A link in a training mechanism swings on this pin, which stands out from a holder on one side only. Datum: the holder's face.

- Holder: 15 or 20 mm aluminium with a recess 8 mm across and 4.3 mm deep; an M5 screw comes through from behind
- Link: starts 2.5 mm from the face
- Two 608 bearings (8 x 22 x 7 mm, inner rings 12.5 mm outside) sit in the link, 42 mm over both, with a 12 mm sleeve between the inner rings
- A thick washer and an M5 x 10 screw clamp the inner rings from the free end
- Load: 1,000 N across the pin at the middle of the bearings
- Slow swinging through about 90°, in a dry room
- 40 a year

This is a cantilever, and its weak section is the journal's root, where the 8 mm diameter meets the collar and the M5 thread runs inside. There 1,000 N x 21 mm = 21 N m. The modulus of an 8 mm round with a 5 mm hole is 43 mm³, so the stress is 490 MPa. Plain stainless bar would yield. Bar of 42CrMo4, bought quenched and tempered, holds about 750 MPa and can be turned as it comes.

A foot 16 mm across sits on the aluminium. To keep it from tipping over its rim, the screw must pull 23.5 N m / 8 mm = 2.9 kN; an M5 of class 8.8, tightened to 6 N m, pulls about 6 kN. That holds the pin, but not the whole foot down: on a ring 8 to 16 mm across the lever is only (16² + 8²) / (8 x 16) = 2.5 mm, which asks for 9.4 kN. Above about 640 N the far rim therefore lifts a little, so the screw is set with threadlocker. The foot is 1.5 mm thick and stays 1 mm clear of the link. A 12 mm collar then reaches to 2.5 mm and meets only the inner ring.

The spigot, 4 mm long, centres the pin in its recess. The journal ends 0.6 mm short of the bearings' outer face, so the washer clamps the rings and not the pin. Both ends are tapped 12 mm deep.

The part in OpenSCAD (millimetres):

```openscad
// Long pin.

$fn = 96;

GAP = 2.5;  // from the holder's face to the link
LEAD_IN = 0.4;  // chamfer on the pin's ends
CORE = 4.2;  // tap drill
CHIP_ROOM = 2;  // drilled beyond the thread
DRILL_POINT = 140;
FRONT_LINK_W = 42;
PIN_D = 8;
PIN_COLLAR = 12;
PIN_SPIGOT = 4;
PIN_THREAD = 12;
PIN_FOOT = 16;
PIN_FOOT_T = 1.5;
PIN_SHORT = 0.6;

THREAD_D = 5;  // M5
eps = 0.01;

low = -PIN_SPIGOT;
high = GAP + FRONT_LINK_W - PIN_SHORT;

// A threaded hole down the z axis, ending in the drill's point.
module tap(d, depth) {
    drilled = depth + CHIP_ROOM;
    point = CORE / 2 / tan(DRILL_POINT / 2);
    rotate_extrude()
        polygon([
            [0, -drilled - point],
            [CORE / 2, -drilled],
            [CORE / 2, -depth],
            [d / 2, -depth],
            [d / 2, eps],
            [0, eps]
        ]);
}

// The journal stops short, so that the washer clamps the inner rings.
module pin_profile() {
    spigot = PIN_D - 0.02;
    journal = PIN_D - 0.01;
    polygon([
        [0, low],
        [spigot / 2 - LEAD_IN, low],
        [spigot / 2, low + LEAD_IN],
        [spigot / 2, 0],
        [PIN_FOOT / 2, 0],
        [PIN_FOOT / 2, PIN_FOOT_T],
        [PIN_COLLAR / 2, PIN_FOOT_T],
        [PIN_COLLAR / 2, GAP],
        [journal / 2, GAP],
        [journal / 2, high - LEAD_IN],
        [journal / 2 - LEAD_IN, high],
        [0, high]
    ]);
}

difference() {
    rotate_extrude() pin_profile();
    translate([0, 0, low]) rotate([180, 0, 0]) tap(THREAD_D, PIN_THREAD);
    translate([0, 0, high]) tap(THREAD_D, PIN_THREAD);
}
```
